Two of these parts, 90 mm apart, hold a control box of about 1.5 kg and 75 mm depth in front of a steel tank that also carries a vibrating pump. From the front edge of the tank's flat lid, the box's back must stand 68 mm ahead, to clear the pump's terminal box and the cable glands; its M4 screws lie 53 and 161 mm above the lid, and an earth screw, also M4, goes in at 145 mm. Allow five times the box's weight for knocks, and keep whatever lies on the lid under 25 mm high, because the pump is above it; 120 parts are needed a year.

An angle from one strip does it: a foot on the lid that reaches forward, and an upright behind the box. The foot is 110 mm long, so 42 mm lie on the lid for welding and 68 mm reach out. The upright is 171 mm high and ends 10 mm above the top screw.

The strip is 25 × 4.76 mm S235. Five times the weight is 74 N, or 37 N a bracket. It acts about 105 mm ahead of the lid's edge, so 3.9 N·m over 94 mm³ gives 41 MPa.

This thickness also takes the M4 threads directly, with almost seven turns, so nobody has to hold nuts between box and pump. The blank is laser-cut without holes, folded with a 5 mm inside radius and then drilled 3.3 mm and tapped, which keeps the holes true to the fold. The threads are masked when it is painted, and so is a 12 mm circle round the earth screw's hole on the pump's side, because the earth lug must sit on bare steel.

CAD program (build123d, mm):

```python
"""Box bracket. The box's back lies on y = 0, the lid's front edge at y = 68 and the lid's top on z = 0."""

from build123d import *

T5 = 4.76
TANK_H = 140
TANK_Z = 173
TANK_TOP = TANK_Z + TANK_H
BOX_Z = 420
FIX_Y = 54
BRACKET_W, BRACKET_FOOT, BRACKET_H, BRACKET_BEND = 25, 110, 171, 5
BOND_Z = 458
ON_FACE = (Align.CENTER, Align.CENTER, Align.MIN)
CUT = Mode.SUBTRACT


def barrel(d, start, end, plane=Plane.XY, at=((0, 0),), mode=Mode.ADD):
    """Cylinders along a plane's normal."""
    with Locations(*[plane.location * Pos(u, v, start) for u, v in at]):
        Cylinder(d / 2, end - start, align=ON_FACE, mode=mode)


def bore(d, start, end, plane=Plane.XY, at=((0, 0),)):
    barrel(d, start, end, plane, at, CUT)


def outline(points, radii):
    """A polygon with one radius for all corners, or one for each."""
    radii = radii if isinstance(radii, list) else [radii] * len(points)
    area = sum(a[0] * b[1] - b[0] * a[1] for a, b in zip(points, points[1:] + points[:1]))
    with BuildSketch() as shape:
        Polygon(*(points if area > 0 else points[::-1]), align=None)
        for point, r in zip(points, radii):
            if r:
                fillet(shape.vertices().sort_by_distance((*point, 0))[0], r)
    return shape.sketch


BRACKET_HOLES = [(0, z - TANK_TOP) for z in (BOX_Z + FIX_Y, BOX_Z - FIX_Y, BOND_Z)]

section = [(0, 0), (BRACKET_FOOT, 0), (BRACKET_FOOT, T5), (T5, T5), (T5, BRACKET_H), (0, BRACKET_H)]
with BuildPart() as p:
    with BuildSketch(Plane.YZ):
        add(outline(section, [BRACKET_BEND + T5, 0, 0, BRACKET_BEND, 0, 0]))
    extrude(amount=BRACKET_W / 2, both=True)
    bore(4, -T5, 0, Plane.XZ, BRACKET_HOLES)

result = p.part
```
